A small carrier is wanted to hold a circuit board on the base plate of a bench-top arm, 200 a year.

The board is 52 x 42 x 1.6 with R2.5 corners. From its centre, four 2.4 mm holes lie at x = ±22.8, y = ±17.8. Soldered pins stand up to 2.5 below it and mustn't touch anything; their centres keep at least 3.2 from the board's edges and 6 from the centres of its holes. The plate below is 9 thick plastic with 2.2 mm through holes; the two to use lie at x = ±10.5, y = 6. Users push the bus plugs into the board from above, and the supply and USB plugs in level over its edge at y = -21, which must stay free; they pull them all out by hand. Dry indoor use.

Plugging and unplugging loads the corners, so the board rests on four bosses, 6 mm square, that run into the walls. The outline follows the board at 52 x 42, so nothing sticks out beyond it.

The height of 10 comes from the board's screws. Tapping screws 2.2 x 9.5 pass the 1.6 board and enter 7.9, in pilots 1.8 wide and 8.8 deep that stay closed below. It also leaves nearly 3 mm between the pins and the heads of the screws in the floor.

The floor is 2.5 thick with two 3 mm holes. Screws 2.6 x 10 pass it and bite 7.5 into the plate. Walls are 1.6.

It is an open box without overhangs, so it prints in PLA, floor down and without supports.

The model, in FreeCAD:

```python
"""Board tray."""

import FreeCAD as App
import Part
from FreeCAD import Vector

GRID_X = 21
GRID_Y = 24
GRID_FIRST = -84.5
BOARD_W = 52
BOARD_L = 42
BOARD_R = 2.5
BOARD_Y = -138.5
BOARD_HOLES = [(sx * 22.8, sy * 17.8) for sx in (-1, 1) for sy in (-1, 1)]
TRAY_H, TRAY_WALL, TRAY_FLOOR, TRAY_BOSS_D, TRAY_PILOT = 10, 1.6, 2.5, 6, 1.8
TRAY_SCREWS = [(s * GRID_X / 2, GRID_FIRST - 2 * GRID_Y - BOARD_Y) for s in (-1, 1)]
TRAY_CLEAR = 3


def centred_box(w, l, h, x=0, y=0, z=0):
    return Part.makeBox(w, l, h, Vector(x - w / 2, y - l / 2, z))


def round_corners(box, r):
    upright = [e for e in box.Edges
               if abs(e.Vertexes[0].Z - e.Vertexes[1].Z) > 0.01]
    return box.makeFillet(r, upright)


tray = round_corners(centred_box(BOARD_W, BOARD_L, TRAY_H), BOARD_R)
tray = tray.makeChamfer(0.4, [e for e in tray.Edges if e.CenterOfMass.z < 0.01])

# room for the soldered pins
pocket = centred_box(BOARD_W - 2 * TRAY_WALL, BOARD_L - 2 * TRAY_WALL, TRAY_H, z=TRAY_FLOOR)
for x, y in BOARD_HOLES:
    boss = centred_box(TRAY_BOSS_D, TRAY_BOSS_D, TRAY_H, x, y, TRAY_FLOOR)
    pocket = pocket.cut(round_corners(boss, 1.2))
tray = tray.cut(pocket)

# countersunk pilot hole, turned about its own axis
pilot = Part.Face(Part.makePolygon([
    Vector(0, 0, 1.2),
    Vector(TRAY_PILOT / 2, 0, 1.2),
    Vector(TRAY_PILOT / 2, 0, TRAY_H - 0.3),
    Vector(TRAY_PILOT / 2 + 0.3, 0, TRAY_H),
    Vector(0, 0, TRAY_H),
    Vector(0, 0, 1.2),
])).revolve(Vector(0, 0, 0), Vector(0, 0, 1), 360)
for x, y in BOARD_HOLES:
    tray = tray.cut(pilot.translated(Vector(x, y, 0)))

for x, y in TRAY_SCREWS:
    tray = tray.cut(Part.makeCylinder(TRAY_CLEAR / 2, TRAY_FLOOR + 2, Vector(x, y, -1)))

result = tray.removeSplitter()
Part.show(result)
```
